- Covers a floor robot's left drive wheel and holds its sprung arm down in its bearings.
- Axes: x outboard from the robot's middle, y forward from the axle, z up from the floor.
- Wheel: 70 x 19, centred at (120, 0, 35) when up.
- Arm: pivots at y 50.85, z 35 and drops 29.5°. Its journals are 27.7 across at x 105.6 to 108.6 and 7 at x 145.6 to 148.2. Chassis walls, 33 and 13 wide, carry their lower halves.
- Arm's rear end: radius 17 round the axle, x 131 to 143. Stop it here when up.
- Arm's front end: radius 17 round the pivot. Between the ends its top is flat, but for screw bosses up to z 53.2 at y 9 and 33.
- Lever: x 141.3 to 145.3, 7 wide, 32.5 above the pivot; stop it when down. A vane of radius 31 leads it by 33.5°.
- Spring: from the lever at z 64, 66 rearward, 16 N.
- Posts for 2.9 screws, tops at z 27: (100.5, -33), (141, -31), (136, 76.5).
- Chassis floor: top at z 21, under the housing's walls.
- Deck: z 73, but 74.2 over the wheel.
- Wheel load: 55 N in jolts.

The housing is one ABS moulding with 2 mm walls, drawn straight off a core that rises from below. It also serves as bearing cap, both stops and spring anchor, which saves pieces and screws.

Over the wheel its roof is an arc of 36.6 mm inside radius, 1.6 clear of the tyre; the top at z 73.6 fits the deck's relief. Ahead of it and outboard, a lower box covers the arm; its roof is 1.8 mm thick and clears the arm's screw bosses by 0.2.

Two notches straddle the chassis walls and close the pivots from above, 28.0 and 7.3 mm across, so the arm drops in and is trapped when the housing goes on. A small pad under the roof meets the arm's rounded end. In a jolt the spring bears part of the load, and the pad takes about (55 × 50.9 − 16 × 29)/48.4 = 48 N.

The lever and vane pass through a slot in the roof. Its rear end, at y 35.4, stops the lever at 29.5°. Behind it a notched post holds the spring's hook. Three ears with 3.2 mm holes sit on the posts.

CAD program (build123d, mm):

```python
"""Left wheel housing, mirrored from the right one. Here x points to the robot's right, so outboard is -x."""

from math import atan2, cos, degrees, hypot, radians, sin, tan
from build123d import *

def polar(r, angle, at=(0, 0)):
    return (at[0] + r * cos(radians(angle)), at[1] + r * sin(radians(angle)))


DRAFT = 0.6
PLATE = 3
WALL = 2
CLEAR_L = 3.2
FLOOR_Z = 18
TOP_Z = 81
FLOOR_TOP = FLOOR_Z + PLATE
STAGES = [(0.6, 10, 40), (0.7, 11, 40), (0.8, 10, 35)]
CENTRES = [m * (a + b) / 2 for m, a, b in STAGES]
MOTOR_X = sum(CENTRES)
CASE_R = 17
CASE_H = 10.5
WHEEL_D = 70
ARM_X = 130.8
DROP = 29.5
AXLE_Z = WHEEL_D / 2
WELL_X0 = 108.6
WELL_X1 = 146
WELL_Y0 = -39.5
WELL_STEP = (136, -18.5)
HOOD_Z, HOOD_Y, EAR_Z, HOOD_EARS = 55.2, 70.8, 27, [(100.5, -33), (141, -31), (136, 76.5)]
JOURNAL_D, TRUNNION_D, LEVER_L, LEVER_W, LEVER_T = 27.6, 7, 29, 7, 4
WHEEL_SPRING_L = 66
LEVER_X = ARM_X + CASE_H + LEVER_T / 2
VANE_R, VANE_ANGLE = 31, 33.5  # the arm's vane, ahead of its lever


def discs(d, *at):
    with BuildSketch() as s:
        with Locations(*(at or [(0, 0)])):
            Circle(d / 2)
    return s.sketch


def rect(x0, x1, y0, y1, r=0):
    with BuildSketch() as s:
        with Locations(((x0 + x1) / 2, (y0 + y1) / 2)):
            RectangleRounded(abs(x1 - x0), abs(y1 - y0), r) if r else Rectangle(abs(x1 - x0), abs(y1 - y0))
    return s.sketch


def tiles(w, h, *at, r=0):
    return merged(rect(x - w / 2, x + w / 2, y - h / 2, y + h / 2, r) for x, y in at or [(0, 0)])


def poly(*points, r=0):
    if sum(a[0] * b[1] - a[1] * b[0] for a, b in zip(points, points[1:] + points[:1])) < 0:
        points = points[::-1]
    with BuildSketch() as s:
        Polygon(*points, align=None)
        if r:
            fillet(s.vertices(), r)
    return s.sketch


def slot(a, b, w):
    with BuildSketch() as s:
        with Locations(((a[0] + b[0]) / 2, (a[1] + b[1]) / 2)):
            SlotCenterToCenter(hypot(b[0] - a[0], b[1] - a[1]), w, rotation=degrees(atan2(b[1] - a[1], b[0] - a[0])))
    return s.sketch


def merged(sketches):
    first, *rest = sketches
    return first + rest if rest else first


def prism(sketch, z0, z1, draft=None, on=Plane.XY):
    """The sketch drawn from z0 to z1 along the plane's normal. Walls over 3 high lean in on the way."""
    draft = DRAFT * (abs(z1 - z0) > 3.01) if draft is None else draft
    way, solids = Vector(0, 0, 1 if z1 > z0 else -1), []
    for face in sketch.faces():
        solid = Solid.extrude(face.moved(Pos(0, 0, z0)), way * abs(z1 - z0))
        if draft:
            walls = [f for f in solid.faces() if abs(f.normal_at().Z) < 0.5]
            solid = solid.draft(walls, Plane((0, 0, z0), z_dir=way), draft)
        solids.append(solid.moved(on.location))
    return Part(solids)


def pad(sketch, z0, z1, draft=None, on=Plane.XY):
    add(prism(sketch, z0, z1, draft, on))


def pocket(sketch, z0, z1, draft=None, on=Plane.XY):
    add(prism(sketch, z0, z1, draft, on), mode=Mode.SUBTRACT)


def holes(d, points, z0, z1, on=Plane.XY):
    pocket(discs(d, *points), z0, z1, 0, on)


def hood_shape(t):
    """The right wheel housing's outside (t = 0) or its room (t = WALL)."""
    r = WHEEL_D / 2 + 3.6 - t
    x0 = WELL_X0 - 2.4 + t
    side = discs(2 * r, (0, AXLE_Z)) + poly((WELL_Y0 - WALL + t, FLOOR_TOP), polar(r, 169, (0, AXLE_Z)), (20, AXLE_Z), (20, FLOOR_TOP))
    fender = prism(side, 100, 150, 0, Plane.YZ) & prism(rect(x0, ARM_X + 2.8 - t, -50, 50), FLOOR_TOP, TOP_Z)
    return fender + prism(rect(x0, WELL_X1 + WALL - t, WELL_STEP[1] - 3 + t, HOOD_Y - t), FLOOR_TOP, HOOD_Z - 0.9 * t)


def hood_ears():
    (a, b, c), wall = HOOD_EARS, WELL_X0 - 1.4
    return (slot(a, (wall + 5, a[1]), 9) & rect(90, wall, -50, 0)) + (slot(b, (120, b[1]), 9) & rect(ARM_X + 1.8, 160, -50, 0)) + (slot(c, (c[0], 60), 9) & rect(120, 160, HOOD_Y - 1, 90))


def pivot_notches(out):
    """The upper halves of the arm's pivot, drawn through the two walls and so far beyond them."""
    notch = lambda half, d: discs(d, (MOTOR_X, AXLE_Z)) + poly(*[(MOTOR_X + s * w, z) for s, w, z in ((-1, half + 0.2, FLOOR_TOP), (1, half + 0.2, FLOOR_TOP), (1, half, AXLE_Z + 0.1), (-1, half, AXLE_Z + 0.1))])
    return [prism(notch(16.5, JOURNAL_D + 0.4), WELL_X0 - 2.4 - out, WELL_X0 + 1, 0, Plane.YZ), prism(notch(6.5, TRUNNION_D + 0.3), WELL_X1 - 1, WELL_X1 + WALL + out, 0, Plane.YZ)]


def make_right_wheel_housing():
    reach = (HOOD_Z - AXLE_Z) * tan(radians(DROP)) + LEVER_W / 2 / cos(radians(DROP))
    anchor = MOTOR_X - LEVER_W / 2 - WHEEL_SPRING_L
    with BuildPart() as p:
        add(hood_shape(0))
        pad(hood_ears(), EAR_Z, EAR_Z + WALL)
        add(hood_shape(WALL), mode=Mode.SUBTRACT)
        holes(CLEAR_L, HOOD_EARS, EAR_Z, EAR_Z + WALL)
        add(pivot_notches(1), mode=Mode.SUBTRACT)
        # The pad that stops the arm at the top; the lever's slot, whose rear end stops it at the bottom; the spring's anchor
        pad(tiles(9, 2.4, (ARM_X + 8.2, 2.5)), HOOD_Z - 1, AXLE_Z + CASE_R)
        pocket(rect(LEVER_X - 2.4, LEVER_X + 2.3, MOTOR_X - reach, MOTOR_X + VANE_R * sin(radians(VANE_ANGLE)) + 0.3), HOOD_Z - WALL, HOOD_Z)
        pad(rect(LEVER_X - 3.5, LEVER_X + 3.5, anchor - 2.2, anchor + 0.08) + tiles(1.8, 8, (LEVER_X - 4.3, anchor + 1.8)), HOOD_Z, AXLE_Z + LEVER_L + 4)
        pocket(poly((LEVER_X - 0.6, AXLE_Z + LEVER_L), (LEVER_X + 0.6, AXLE_Z + LEVER_L), (LEVER_X + 1, 70), (LEVER_X - 1, 70)), -anchor - 1, -anchor + 3, 0, Plane.XZ)
    return p.part


with BuildPart() as p:
    add(make_right_wheel_housing())
    mirror(about=Plane.YZ, mode=Mode.REPLACE)

result = p.part
```
